Two small servo motors in a robot arm each drive a toothed belt. Each needs a mount that can be shifted to tension its belt and then locked.

Datum: the motor's axis, x along the arm. The belts pull toward −x, up to 23° off it on the −y side.
- Motor: 60 mm square flange, 50 mm pilot 3 mm long, four M4 clearance holes on a 70 mm circle at 45°; it stands on top, pulley below.
- Three posts of 10 mm with M4 threads, at (−39, 22), (39, −2) and (39, 22). For the second motor the posts, the belt's lean and the fixed motor's place are all mirrored in y, and one design should serve both.
- The belt runs about 14 mm below the posts' tops and pulls with up to 300 N.
- Adjustment: 3 mm either way along x. The fitter pulls with a hooked force gauge.
- A fixed round motor begins 51 mm away on +x. It is 104 mm across, its axis is at (103, −33), and it reaches well above the plate.
- 3,000 a year, indoors.

The mount is flat and needs only holes, so I laser cut it from DC01 sheet and zinc plate it. At 4 mm it is thicker than the motor's 3 mm pilot, and takes four M4 threads tapped right through. Because every hole goes through, the plate can be turned over for the mirrored posts.

Three slots, 4.5 mm wide with 6 mm between end centres, give the 3 mm either way. Three M4 screws at about 3 kN each hold 1.35 kN by friction, against a 300 N belt.

The plate is 94 × 60 mm: as wide as the motor, and long enough for metal round the slots. Shifted fully toward the fixed motor, its edge is at 50 mm, 1 mm clear. A 50.3 mm hole centres the pilot. A 6 mm hole at (39, 10), between two slots, takes a cord for the gauge's hook, and leaves 6.7 mm of metal on either side. Pulled 20° toward +y, the cord passes the fixed motor 10 mm clear and runs nearly opposite to the belt's pull. The free corner at (39, −20) has more room for a hole, but the gauge can't pull from there: the fixed motor stands 14 mm in front of it and blocks every pull within 41° of +x.

The model, in FreeCAD:

```python
"""Motor plate."""

import math
import FreeCAD as App
import Part
from FreeCAD import Vector


def circle(pcd, count, start=0, x=0):
    """Places on a bolt circle."""
    turns = [math.radians(start + 360 * k / count) for k in range(count)]
    return [(x + pcd / 2 * math.cos(a), pcd / 2 * math.sin(a)) for a in turns]


CLEAR = {3: 3.4, 4: 4.5, 5: 5.5, 6: 6.6, 8: 9, 10: 11}
MOTOR_POSTS = [(-143, 55), (-65, 31), (-65, 55)]  # for the first motor, all outside its belt; measured in the arm, where that motor's axis is at y = SERVO_Y
SERVO_PILOT = 50
SERVO_Y = 33
SERVO_SCREWS = circle(70, 4, 45)
PLATE_T, PLATE, SLOT_TRAVEL, HOOK_AT, HOOK_HOLE = 4, (94, 60), 3, (39, 10), 6  # the hole takes a cord for the hook of a force gauge, which pulls the belt to its tension; from here the cord clears the fixed motor
PLATE_SLOTS = [(x - (MOTOR_POSTS[0][0] + MOTOR_POSTS[-1][0]) / 2, y - SERVO_Y) for x, y in MOTOR_POSTS]


def slot(x, y, travel, width, height):
    r = width / 2
    a, b = x - travel, x + travel
    wire = Part.Wire([
        Part.LineSegment(Vector(a, y - r, 0), Vector(b, y - r, 0)).toShape(),
        Part.Arc(Vector(b, y - r, 0), Vector(b + r, y, 0), Vector(b, y + r, 0)).toShape(),
        Part.LineSegment(Vector(b, y + r, 0), Vector(a, y + r, 0)).toShape(),
        Part.Arc(Vector(a, y + r, 0), Vector(a - r, y, 0), Vector(a, y - r, 0)).toShape(),
    ])
    return Part.Face(wire).extrude(Vector(0, 0, height))


plate = Part.makeBox(*PLATE, PLATE_T, Vector(-PLATE[0] / 2, -PLATE[1] / 2, 0))
corners = [e for e in plate.Edges if e.BoundBox.ZLength > PLATE_T / 2]
plate = plate.makeFillet(4, corners)

holes = [
    Part.makeCylinder(SERVO_PILOT / 2 + 0.15, PLATE_T),
    Part.makeCylinder(HOOK_HOLE / 2, PLATE_T, Vector(*HOOK_AT, 0)),
]
holes += [slot(x, y, SLOT_TRAVEL, CLEAR[4], PLATE_T) for x, y in PLATE_SLOTS]
holes += [Part.makeCylinder(2, PLATE_T, Vector(x, y, 0)) for x, y in SERVO_SCREWS]

result = plate.cut(holes)
Part.show(result)
```
